A dust shoe hangs on the round nose of a router spindle. The operator takes it off by hand to change the cutter, then pushes it back up to the same height. This part grips the nose.

Datum: the spindle's axis, on the shoe's flat roof.
- Nose: 80 mm diameter.
- The spindle's body begins 15 mm above the roof and is the stop for height.
- The shoe below is round, 156 mm in diameter, and made of 2 mm sheet.
- On the side away from the hose, from 51.5 mm off the axis, the spindle's mounting plates hang down to 20 mm above the roof.
- A bought adjustable hand lever tightens the grip: M6 stud 50 mm long, hub 14 mm in diameter, arm 45 mm long and starting 11 mm from its seat. The arm can be lifted and reset on its hub.
- Load: about 50 N from the shoe's weight and the pull of its hose, with vibration.
- Wood dust; used several times a week.
- Needed: 480 a year.

A slit ring grips all round and needs no tool. I cut it by laser from 15 mm S235, so the plate's thickness itself fills the gap between roof and spindle body and sets the height. Steel also lets it be welded to the shoe. That weld sits only opposite the slit, or the ring could not close.

The bore is 80.4 mm, an easy slide over the nose. Closing it by 0.4 mm takes π x 0.4 = 1.3 mm off the circumference, and the slit is 3 mm wide, so it never shuts before it grips. The ring is about 8 mm wide, thin enough to bend.

Two ears carry the lever's stud 60 mm from the axis. The far one is tapped M6; the near one has a clearance hole and reaches 40 mm out. There the lever's arm starts 51 mm out, just beyond the shoe's rim, which is at 50 mm. It can't go full circle: turned up, it meets the spindle's mounting plates 12 mm above the stud, and turned in toward the spindle from below, it meets the shoe. Closing the slit by 1.3 mm takes at least 1.3 turns of M6, at 1 mm a turn, so the arm is lifted and set back between strokes. A fixed lever won't do.

The model, in FreeCAD:

```python
"""Shoe collar."""

import FreeCAD as App
import Part
from FreeCAD import Vector

CLEARANCE = {3: 3.4, 4: 4.5, 5: 5.5, 6: 6.6, 8: 9, 10: 11, 12: 13.5}
SPINDLE_Z = 935
NOSE = 80
SHOE_D = 156
SHOE_Z = 866
SHOE_H = 54
COLLAR_WALL = 8
COLLAR_SLIT = 3
COLLAR_T = SPINDLE_Z - SHOE_Z - SHOE_H
SHOE_EAR_YS = (-40, 12)
LEVER_AT = (60, 8)


def hole(y, d, depth):
    x, z = LEVER_AT
    return Part.makeCylinder(d / 2, depth, Vector(x, y, z), Vector(0, 1, 0))


near, far = SHOE_EAR_YS
collar = Part.makeCylinder(NOSE / 2 + COLLAR_WALL, COLLAR_T)
ears = Part.makeBox(LEVER_AT[0] + COLLAR_WALL, far - near, COLLAR_T, Vector(0, near, 0))
bore = Part.makeCylinder(NOSE / 2 + 0.2, COLLAR_T)
slit = Part.makeBox(SHOE_D, COLLAR_SLIT, COLLAR_T, Vector(0, -COLLAR_SLIT / 2, 0))

part = collar.fuse(ears).removeSplitter()
part = part.cut(bore).cut(slit)
part = part.cut(hole(near, CLEARANCE[6], -near))
part = part.cut(hole(0, 6, far))

result = part.removeSplitter()
Part.show(result)
```
